- Axle for a guide roller in a telescoping arm. It must also move its roller up or down by at least 0.4 mm at assembly, to take up play on the beam.
- Datum: the roller's middle, measured along the axle.
- The roller has two 6001 bearings, bore 12 mm, with outer faces at ±17 mm.
- One wall of the arm is 2.5 mm thick with a 14 mm hole, its outer face at +23 mm. The setting is made from this side with a key.
- The other wall is 2 mm thick with a 10.3 mm hole, its outer face at -23 mm. A loose spacer with a 10.2 mm bore fills the gap between it and the bearing.
- The roller and its bearings are slid on from the -23 mm side.
- Load: 2.3 kN across the axle, from 500 N on the beam's end.
- Set once, then locked. Wood dust. 1800 a year.

Play is taken up by turning the pin, so its journal lies 0.5 mm off the axis of seat and thread. With the offset along the beam at first, a quarter turn either way lifts or lowers the roller by 0.5 mm.

The pin is turned from free-cutting bar. The journal is cut in offset jaws, and a 6 mm hexagon socket is broached into the head.

The offset has to leave the steps usable. The M10 thread stays inside the 12 mm journal by 0.5 mm, so the bearings pass over it. The 13.9 mm seat stands out all round the journal and forms a shoulder for the inner ring. The 24 mm head bears on the wall round the hole, and a nut on the thread locks the setting.

The weakest place is the thread's relief, about 8 mm in diameter. The 2 mm wall takes half the load, 1.17 kN, and its middle is 5 mm away: 5.9 N m on 50 mm³ is about 116 MPa, which this steel carries.

The part in OpenSCAD (millimetres):

```openscad
// Roller pin.

$fn = 96;

ARM_W = 46;
ROLLER_HALF = 17;
ROLLER_THROW = 0.5;

HEAD_D = 24;
HEAD_TOP = ARM_W / 2 + 6;
HEAD_EDGE = 0.5;
SEAT_D = 13.9;
JOURNAL_D = 11.99;

THREAD_D = 10;
PITCH = 1.5;
THREAD_DEPTH = 1;

SOCKET_FLATS = 6;
SOCKET_FLOOR = ARM_W / 2 + 2;

eps = 0.01;

function relief_width(pitch) = ceil(3.2 * pitch) / 2;

// A cylinder along z, from start to end.
module boss(d, start, end) {
    translate([0, 0, start])
        cylinder(d = d, h = end - start);
}

// A disc along z; edge is the chamfer on its corners.
module head(d, start, end, edge) {
    rotate_extrude()
        polygon([
            [0, start],
            [d / 2 - edge, start],
            [d / 2, start + edge],
            [d / 2, end - edge],
            [d / 2 - edge, end],
            [0, end]
        ]);
}

// The thread, with the relief at its shoulder and the chamfer at its tip.
module thread(d, shoulder, tip, pitch, depth) {
    root = d / 2 - depth;
    relief = shoulder - relief_width(pitch);
    rotate_extrude()
        polygon([
            [0, tip],
            [root, tip],
            [d / 2, tip + depth],
            [d / 2, relief],
            [root, relief],
            [root, shoulder + eps],
            [0, shoulder + eps]
        ]);
}

// A broached hexagon along z, with room for the chips.
module socket(flats, mouth, floor_z) {
    translate([0, 0, floor_z])
        cylinder(r = flats / sqrt(3), h = mouth - floor_z + eps, $fn = 6);

    // Blind hole that ends in the drill's point.
    rotate(180 / $fn)
        rotate_extrude()
            polygon([
                [0, floor_z - 1 - 0.3 * flats],
                [flats / 2, floor_z - 1],
                [flats / 2, floor_z + eps],
                [0, floor_z + eps]
            ]);
}

// Thread, journal and a seat in the arm's wall under the head; the journal lies off centre by the throw.
module roller_axle(throw) {
    head(HEAD_D, ARM_W / 2, HEAD_TOP, HEAD_EDGE);
    boss(SEAT_D, ROLLER_HALF, ARM_W / 2 + eps);
    translate([throw, 0, 0])
        boss(JOURNAL_D, -ROLLER_HALF, ROLLER_HALF + eps);
    thread(THREAD_D, -ROLLER_HALF, -2 * ROLLER_HALF, PITCH, THREAD_DEPTH);
}

// Turned by its socket, it takes up the beam's play.
module roller_pin() {
    difference() {
        roller_axle(ROLLER_THROW);
        socket(SOCKET_FLATS, HEAD_TOP, SOCKET_FLOOR);
    }
}

roller_pin();
```
